- Shields the two wheels of a robot's bogie from the rotating brush next to them, and keeps hands out. It must come off so that wheels can be changed.
- Datum: middle of the bogie, heights above the glass. The mounting face is upright.
- Tyres: 100 mm diameter, centred 80 mm either side, 2 mm behind the mounting face.
- Bogie threads: M4 at 118 mm either side, 124 high.
- The brush's bearing plate is clamped against the guard's front by M6 screws, 20 mm either side, 96 high.
- A strip brush passes through, within 3 mm of the middle on one side or the other. Its back reaches 62 high and can move 3 up and 12 down.
- A beam end 70 mm wide, underside 126 high, stands on the same face.
- Frames under the wheels can step by 15 mm.
- Dusty, wet at times. 600 a year.

A flat plate covers both wheels and can be clamped under the brush's bearing plate, so it needs only two M4 screws of its own. It is laser-cut from 2 mm 5052, tumbled and black anodised; anodising adds almost no thickness under the clamp.

It is 260 mm wide, as far as the tyres reach, and runs from 20 to 140 mm above the glass. The 20 mm foot passes a 15 mm step. Toward the ends the lower edge rises to 27 mm, so that even a 20 mm step meets the tyre before the metal.

The strip brush gets a slot open at the bottom, 12 mm wide and 67 mm high at its top. That clears the brush in its highest position, and since it is centred, the same guard fits whichever side of the middle the strip lies on. A 72 mm notch at the top leaves 1 mm round the beam.

The part in OpenSCAD (millimetres):

```openscad
// Wheel guard. The wheel housing's face toward the span; the edge brush passes through its slot.

$fn = 96;
eps = 0.01;

SIDES = [-1, 1];
WALL = 2;
CLEAR_M4 = 4.5;
CLEAR_M6 = 6.6;
CLAMP_X = 20;
CLAMP_Z = 96;
PLATE_HALF = 130;
SHOULDER_Z = 140;
SHOULDER_R = 20;
GUARD_FOOT = 20;
GUARD_SLOT = [6, 67];
GUARD_SCREW = [118, 124];
RAMP_X = 112;
RAMP_Z = GUARD_FOOT + 7;  // the lower corners rise, so that a 20 mm step meets the tyre first
CORNER_R = 3;
BEAM_W = 70;
BEAM_H = 85;
BEAM_TOP = 211;

notch = BEAM_W / 2 + 1;
notch_z = BEAM_TOP - BEAM_H - 1;
ramp_angle = atan2(RAMP_Z - GUARD_FOOT, PLATE_HALF - RAMP_X);

module plate() {
    hull() {
        translate([-RAMP_X, GUARD_FOOT])
            square([2 * RAMP_X, SHOULDER_Z - SHOULDER_R - GUARD_FOOT]);
        for (s = SIDES) {
            // tangent to the ramp and to the plate's side
            translate([s * (PLATE_HALF - CORNER_R),
                       RAMP_Z + CORNER_R * (1 / cos(ramp_angle) - tan(ramp_angle))])
                circle(CORNER_R);
            translate([s * (PLATE_HALF - SHOULDER_R), SHOULDER_Z - SHOULDER_R])
                circle(SHOULDER_R);
        }
    }
}

module brush_slot() {
    hull() {
        translate([-GUARD_SLOT[0], GUARD_FOOT - eps])
            square([2 * GUARD_SLOT[0], 1]);
        for (s = SIDES)
            translate([s * (GUARD_SLOT[0] - CORNER_R), GUARD_SLOT[1] - CORNER_R])
                circle(CORNER_R);
    }
}

module beam_notch() {
    translate([-notch, notch_z])
        square([2 * notch, SHOULDER_Z - notch_z + eps]);
}

module holes(x, z, d) {
    for (s = SIDES)
        translate([s * x, z])
            circle(d = d);
}

rotate([90, 0, 0])
    linear_extrude(WALL)
        difference() {
            plate();
            brush_slot();
            beam_notch();
            holes(GUARD_SCREW[0], GUARD_SCREW[1], CLEAR_M4);
            holes(CLAMP_X, CLAMP_Z, CLEAR_M6);
        }
```
